This part closes the front of a servo motor, carries its main bearing and bolts the motor to a gearbox with an 80 H7 centring bore and four M6 threads on a 100 mm circle, in a flange 120 mm across. Measured rearward from the flange face, it holds a 35 x 11 bearing from 0 to 11 mm with a shim and a bore circlip in front, and a 35 x 7 shaft seal from -10 to -3 mm. At 19 mm it meets a 73 mm square housing, corners chamfered 7.5, with a 66 mm bore, an O-ring 63 x 1.5 and four M4 screws at ±27 mm that reach 7.2 mm past the joint. The bearing brings 755 N radially and up to 322 N axially, in changing directions, up to 60 K above room temperature; oil splashes the front, and 1.1 kg is the limit.

The bearing's load reverses, so its seat must not open when warm. Aluminium would grow 0.024 mm more than the ring over 60 K; cast iron grows with it. I sand cast the blank and turn both sides. One 35 mm bore takes seal, circlip and bearing, which ends against a shoulder with a 30 mm opening.

The flange is 8 mm thick. Its 6.6 mm holes face the flats of the square neck, because the neck's corners reach 46 mm from the axis and would foul M6 heads on the 50 mm radius. A 2.5 mm fillet joins neck and flange.

Solid iron would exceed the mass limit. A cast ring pocket round the seal's nose and a recess behind the bearing take out over 0.2 kg together and leave about 0.9 kg. The M4 holes are blind, so no oil gets through them. A 6 mm long spigot carries the O-ring in a 1.2 mm deep groove.

CAD program (OpenSCAD, mm):

```openscad
// Flange shield.

$fn = 128;
eps = 0.01;

BODY = 73;
BODY_CORNER = 7.5;
BODY_EDGE_R = 2;
FLANGE_D = 120;
FLANGE_T = 8;
FLANGE_EDGE = 0.5;
NECK_FILLET = 2.5;
SAND_DRAFT = 1;
FLANGE_PCD = 100;  // gearbox flange 120, for four M6
FLANGE_HOLE = 6.6;
HOUSING_X = 19;
LEAD_IN = 0.5;  // chamfer on bores and spigots
M4 = 4;
PITCH = 0.7;
TAP_DRILL = 3.3;
DRILL_POINT = 140;
CENTRING_D = 80;  // 80 j6 spigot of the gearbox flange
CENTRING_H = 3;
NOSE_D = 45;
NOSE_H = 10;
NOSE_DRAFT = 4;
OIL_POCKET_D = 69;
OIL_POCKET_FLOOR = 6;
CAST_FILLET = 3;
RECESS_D = 57;
RECESS_FLOOR = 15;
FRONT_SHOULDER_D = 30;
SPIGOT_PLAY = 0.04;  // f7, in the housing's bore
SPIGOT_L = 6;
O_GROOVE_DEPTH = 1.2;  // from the housing's bore
O_GROOVE_W = 2.15;
O_GROOVE_AT = 2.8;  // middle of the groove from the joint face
TIE_AT = 27;
TIE_TAP = 11;
FRONT_BEARING = [15, 35, 11];
BORE_CLIP = [37, 31, 1.5];  // DIN 472 35: groove, free edge, thickness
BORE_GROOVE_W = 1.6;
SHIM = [25, 34.9, 0.3];  // DIN 988 25 x 35, chosen from 0.1 to 0.5 so that the front bearing has no end play
BORE_CLIP_X = -SHIM[2] - BORE_CLIP[2];
STATOR_SEAT_D = 66;
SPIGOT_D = STATOR_SEAT_D - SPIGOT_PLAY;
O_GROOVE_D = STATOR_SEAT_D - 2 * O_GROOVE_DEPTH;

bore = FRONT_BEARING[1] / 2;
end = HOUSING_X + SPIGOT_L;
neck_l = HOUSING_X - FLANGE_T;
groove = HOUSING_X + O_GROOVE_AT - O_GROOVE_W / 2;

function turned(point, angle) =
    [point[0] * cos(angle) - point[1] * sin(angle),
     point[0] * sin(angle) + point[1] * cos(angle)];

// The chamfered square of the body, drawn in by inset.
function body_corners(inset = 0) =
    let (flat = BODY / 2 - inset,
         side = BODY / 2 - BODY_CORNER - inset * tan(22.5))
    [for (angle = [0:90:270], point = [[flat, side], [side, flat]]) turned(point, angle)];

// A round feature from its half section (radius, z).
module turn(points) {
    rotate_extrude() polygon(points);
}

module ring(inside, outside, start, stop) {
    turn([[inside / 2, start], [outside / 2, start], [outside / 2, stop], [inside / 2, stop]]);
}

module round_corners(r) {
    offset(r = r, $fn = 48) offset(delta = -r) children();
}

// The drafted neck, with the fillet at its foot.
module neck(steps = 10) {
    lean = tan(SAND_DRAFT);
    centre = [BODY_EDGE_R - NECK_FILLET * lean + NECK_FILLET / cos(SAND_DRAFT), FLANGE_T + NECK_FILLET];
    // corner radius and height, from the flange up
    profile = concat(
        [for (i = [0:steps])
            let (a = 270 - i * (90 - SAND_DRAFT) / steps)
            centre + NECK_FILLET * [cos(a), sin(a)]],
        [[BODY_EDGE_R - neck_l * lean, HOUSING_X]]);
    foot = FLANGE_T - eps;

    for (i = [0:len(profile) - 2])
        hull()
            for (p = body_corners(BODY_EDGE_R - neck_l * lean))
                translate(p)
                    rotate_extrude($fn = 64)
                        polygon([[0, foot], [profile[i][0], foot], profile[i],
                                 profile[i + 1], [0, profile[i + 1][1]]]);
}

// A blind tapped hole that goes down from z = 0, with its tap drill and the drill's point.
module tapped_hole(size, tap_depth) {
    core = TAP_DRILL / 2;
    depth = tap_depth + 1.6 * PITCH;
    turn([[0, eps], [size / 2, eps], [size / 2, -tap_depth], [core, -tap_depth],
          [core, -depth], [0, -depth - core / tan(DRILL_POINT / 2)]]);
}

// The cast ring pocket between the nose and the centring spigot.
module oil_pocket(above = 2 * CAST_FILLET) {
    lean = tan(NOSE_DRAFT);
    top = -NOSE_H - above;
    rotate_extrude()
        round_corners(CAST_FILLET)
            polygon([[NOSE_D / 2 - above * lean, top],
                     [NOSE_D / 2 + (NOSE_H + OIL_POCKET_FLOOR) * lean, OIL_POCKET_FLOOR],
                     [OIL_POCKET_D / 2 - (CENTRING_H + OIL_POCKET_FLOOR) * lean, OIL_POCKET_FLOOR],
                     [OIL_POCKET_D / 2 + (-top - CENTRING_H) * lean, top]]);
}

// Starts inside the shoulder's bore, which clears the middle.
module winding_recess(above = 2 * CAST_FILLET) {
    lean = tan(NOSE_DRAFT);
    inside = FRONT_SHOULDER_D / 2 - 3 * CAST_FILLET;
    rotate_extrude()
        round_corners(CAST_FILLET)
            polygon([[inside, end + above],
                     [RECESS_D / 2 + above * lean, end + above],
                     [RECESS_D / 2 - (end - RECESS_FLOOR) * lean, RECESS_FLOOR],
                     [inside, RECESS_FLOOR]]);
}

difference() {
    union() {
        turn([[0, 0], [FLANGE_D / 2 - FLANGE_EDGE, 0], [FLANGE_D / 2, FLANGE_EDGE],
              [FLANGE_D / 2, FLANGE_T - FLANGE_EDGE], [FLANGE_D / 2 - FLANGE_EDGE, FLANGE_T], [0, FLANGE_T]]);
        neck();
        // centring spigot for the gearbox, and the spigot for the housing with its O-ring groove
        turn([[0, eps], [CENTRING_D / 2, eps], [CENTRING_D / 2, LEAD_IN - CENTRING_H],
              [CENTRING_D / 2 - LEAD_IN, -CENTRING_H], [0, -CENTRING_H]]);
        turn([[0, HOUSING_X - eps], [SPIGOT_D / 2, HOUSING_X - eps], [SPIGOT_D / 2, end - LEAD_IN],
              [SPIGOT_D / 2 - LEAD_IN, end], [0, end]]);
        // nose for the lip seal
        translate([0, 0, -NOSE_H]) cylinder(d = NOSE_D + 4, h = NOSE_H + eps);
    }
    ring(O_GROOVE_D, STATOR_SEAT_D + 1, groove, groove + O_GROOVE_W);
    // the oil pocket round the nose, and the recess behind the bearing, which saves mass
    oil_pocket();
    winding_recess();
    // one bore takes seal, circlip and bearing
    turn([[0, -NOSE_H - eps], [bore + LEAD_IN + eps, -NOSE_H - eps], [bore, LEAD_IN - NOSE_H],
          [bore, FRONT_BEARING[2]], [FRONT_SHOULDER_D / 2, FRONT_BEARING[2]],
          [FRONT_SHOULDER_D / 2, end + eps], [0, end + eps]]);
    ring(FRONT_SHOULDER_D, BORE_CLIP[0], BORE_CLIP_X, BORE_CLIP_X + BORE_GROOVE_W);
    for (angle = [0:90:270])
        rotate(angle)
            translate([FLANGE_PCD / 2, 0, -eps])
                cylinder(d = FLANGE_HOLE, h = FLANGE_T + 2 * eps);
    for (x = [-TIE_AT, TIE_AT], y = [-TIE_AT, TIE_AT])
        translate([x, y, HOUSING_X])
            tapped_hole(M4, TIE_TAP);
}
```
